On top of each propeller of a toy quadcopter sits a small cap that hides the propeller's retaining screw. The owner pulls it off by hand to change a propeller and pushes it back on. From the hub's top face, which is 16.7 mm across: a turret 9.6 mm in diameter rises 4.4 mm, with the screw's head in its side, and the 4 mm ground shaft ends at 8.5 mm. The cap turns with the shaft at up to 4,800 rpm and must stay on without glue or tools. Plan for 240,000 a year.

Only the last few millimetres of shaft are free above the turret, so the grip must come from there. The cap is an ABS moulding 15.8 mm across and 13.5 mm high, hollow round the turret, with a central post that takes the shaft's end over 3.7 mm.

A plain bore would be loose or tight with every small change in the moulding. The bore is therefore 4.2 mm, clear of the shaft, and six round-crested ribs 0.2 mm wide stand in it on a 3.9 mm circle. They crush slightly on the 4 mm shaft and take up the scatter. They have no draft, so they grip along their whole length. The pull needed to remove the cap has to be tested.

The post stops 0.4 mm above the turret, so the cap's rim meets the hub first and it sits straight. A chamfer leads the shaft in. Eight shallow flutes run up the outside, evenly spaced, which keeps the cap in balance.

The part in CadQuery (millimetres):

```python
"""Spinner. It covers the propeller's cross screw, and is pushed on the shaft's end until it meets the hub."""

import cadquery as cq

HUB_TOP = 51
TURRET_TOP = 55.4
SPINNER_D, SPINNER_H, FLUTES, FLUTE_D = 15.8, 13.5, 8, 3
SPINNER_POST, SPINNER_CORE, SPINNER_BORE = 6.2, 8.6, 4.2
SPINNER_GRIP, SPINNER_RIBS, SPINNER_RIB_W = 3.9, 6, 0.2  # round-crested crush ribs without draft grip the shaft

r, h, post, bore, mouth = SPINNER_D / 2, SPINNER_H, SPINNER_POST / 2, SPINNER_BORE / 2, TURRET_TOP - HUB_TOP + 0.4

spinner = (
    cq.Workplane("XZ")
    .moveTo(r, 0)
    .threePointArc((r - 1.2, h / 2 - 0.4), (2.9, h - 1.2))
    .radiusArc((0.6, h), -3.9)
    .lineTo(0, h)
    .lineTo(0, h - 1.5)
    .lineTo(bore - 0.3, h - 1.8)
    .lineTo(bore - 0.04, SPINNER_CORE + 0.4)
    .lineTo(bore, mouth)
    .lineTo(post, mouth)
    .lineTo(post + 0.1, SPINNER_CORE)
    .lineTo(4.2, SPINNER_CORE)
    .threePointArc((5.5, 4.6), (r - 1.5, 0))
    .close()
    .revolve(360, (0, 0, 0), (0, 1, 0))
)

ribs = (
    cq.Workplane("XY", origin=(0, 0, mouth))
    .polarArray(SPINNER_GRIP / 2 + SPINNER_RIB_W, 0, 360, SPINNER_RIBS)
    .slot2D(2 * SPINNER_RIB_W, SPINNER_RIB_W)
    .extrude(h - 2 - mouth)
)
lead_in = cq.Solid.makeCone(bore + 0.3, bore - 0.3, 0.6, cq.Vector(0, 0, mouth))
spinner = spinner.union(ribs).cut(cq.Workplane(obj=lead_in))

flute = (
    cq.Workplane("XY", origin=(0, 0, -1))
    .circle(FLUTE_D / 2)
    .extrude(h + 1)
    .rotate((0, 0, 0), (0, 1, 0), -12)
    .translate((r + FLUTE_D / 2 - 0.25, 0, 0))
)
for k in range(FLUTES):
    spinner = spinner.cut(flute.rotate((0, 0, 0), (0, 0, 1), 360 * k / FLUTES + 20))

result = spinner
```
